Background: the last gear inside a walking toy turns the steel shaft that drives the legs. The factory fits it; the child never removes it.

Requirements, with levels in mm along the shaft:
- Shaft: 2 mm steel with a knurl of 2.1 over its crests, and a 3 mm collar whose face is at level 2.4. The gear goes on from the other end and must stop against the collar.
- Driving pinion: 9 teeth, module 0.4, shift +0.6, 4.8 over the tips, on a shaft 9.2 away. Its teeth cover levels −1.1 to 1.9. The ratio wanted is about 4.1.
- A loose gear on the same shaft ends at level −0.15 in a plain nose 2.9 across, which may rub on this gear.
- Torque to the shaft: up to 12 mN m at 10 rpm, without slip and without grease.
- 100,000 a year.

Slip on the shaft is the main risk, since 12 mN m is the highest torque in the gear train. The bore is 1.98 mm, so the 2.1 mm knurl is 0.12 mm oversize and bites into it. A hub of 4.4 mm carries the bore to 2.4 mm long, twice the width of the teeth, and leaves a 1.2 mm wall to hold the press. The hub goes on first and meets the collar, so the gear finds its place without a gauge.

Thirty-seven teeth give 37/9 = 4.1. They are shifted by −0.78 to suit the pinion's +0.6 at 9.2 mm centres, and are 1.2 mm wide. The tooth load is about 12 / 7.4 = 1.6 N.

Moulded acetal runs dry against the pinion. The flat back serves as the thrust face for the loose gear, and the gate lies sunk in it at 4.6 mm radius, well outside that gear's nose.

The part in FreeCAD (millimetres):

```python
"""Output gear. The maker presses it on from the shaft's plain end, hub first, up to the collar."""

import FreeCAD as App
import Part
from FreeCAD import Vector
from math import acos, cos, degrees, pi, radians, sin, tan


def polar(radius, angle):
    return Vector(radius * cos(radians(angle)), radius * sin(radians(angle)), 0)


DRAFT = 0.75
LEAD_IN = 0.2
SHAFT_D = 2
PRESS_BORE = SHAFT_D - 0.02  # of the output gear, which the maker presses on a knurl of 2.1 over the crests
PRESSURE_ANGLE = 20
INNER_WHEEL = (0.4, 37, -0.78, 15.25, 13.4)
INNER_FACE = 1.2
BLUE_HUB_D = 4.4
BLUE_LENGTH = 2.4
GATE_R, DIMPLE_D, DIMPLE_DEPTH = 4.6, 1.5, 0.3  # a gate lies sunk in the web, clear of all running faces


def gear_outline(module, teeth, shift, tip_d, root_d):
    """Teeth that are involute up to their tips, with rounded roots; the first one lies on +x."""
    alpha = radians(PRESSURE_ANGLE)
    base = module * teeth / 2 * cos(alpha)

    def flank(radius, centre, side):
        roll = acos(min(base / radius, 1))
        half = (pi / 2 + 2 * shift * tan(alpha)) / teeth + tan(alpha) - alpha - tan(roll) + roll
        return polar(radius, centre + side * degrees(half))

    foot, top, pitch = root_d / 2 + module / 5, tip_d / 2, 360 / teeth
    low = max(base, foot)
    radii = [low + (top - low) * (k / 4) ** 1.5 for k in range(5)]
    edges = []
    for centre in (k * pitch for k in range(teeth)):
        rise = [flank(radius, centre, -1) for radius in radii]
        fall = [flank(radius, centre, 1) for radius in reversed(radii)]
        if low > foot:
            edges.append(Part.LineSegment(flank(foot, centre, -1), rise[0]).toShape())
        edges.append(Part.Arc(*rise[:3]).toShape())
        edges.append(Part.Arc(*rise[2:]).toShape())
        edges.append(Part.Arc(rise[-1], polar(top, centre), fall[0]).toShape())
        edges.append(Part.Arc(*fall[:3]).toShape())
        edges.append(Part.Arc(*fall[2:]).toShape())
        if low > foot:
            edges.append(Part.LineSegment(fall[-1], flank(foot, centre, 1)).toShape())
        edges.append(Part.Arc(flank(foot, centre, 1), polar(root_d / 2, centre + pitch / 2), flank(foot, centre + pitch, -1)).toShape())
    return Part.Face(Part.Wire(edges))


def bore(diameter, start, end, lead=LEAD_IN):
    """A hole along z with a lead-in at start."""
    way, radius = 1 if end > start else -1, diameter / 2
    points = [(0, start), (radius + lead, start), (radius, start + way * lead), (radius, end), (0, end), (0, start)]
    profile = Part.Face(Part.makePolygon([Vector(x, 0, z) for x, z in points]))
    return profile.revolve(Vector(0, 0, 0), Vector(0, 0, 1), 360)


def gate_dimple():
    """A hollow in the face z = 0, which keeps the gate's pip below that face."""
    return Part.makeCone(DIMPLE_D / 2, DIMPLE_D / 2 - DIMPLE_DEPTH, DIMPLE_DEPTH)


gear = gear_outline(*INNER_WHEEL).extrude(Vector(0, 0, INNER_FACE))
hub = Part.makeCone(BLUE_HUB_D / 2, BLUE_HUB_D / 2 - BLUE_LENGTH * tan(radians(DRAFT)), BLUE_LENGTH)
gear = gear.fuse(hub).removeSplitter()
gear = gear.cut(bore(PRESS_BORE, BLUE_LENGTH, 0))
gear = gear.cut(gate_dimple().translated(Vector(GATE_R, 0, 0)))

result = gear
Part.show(result)
```
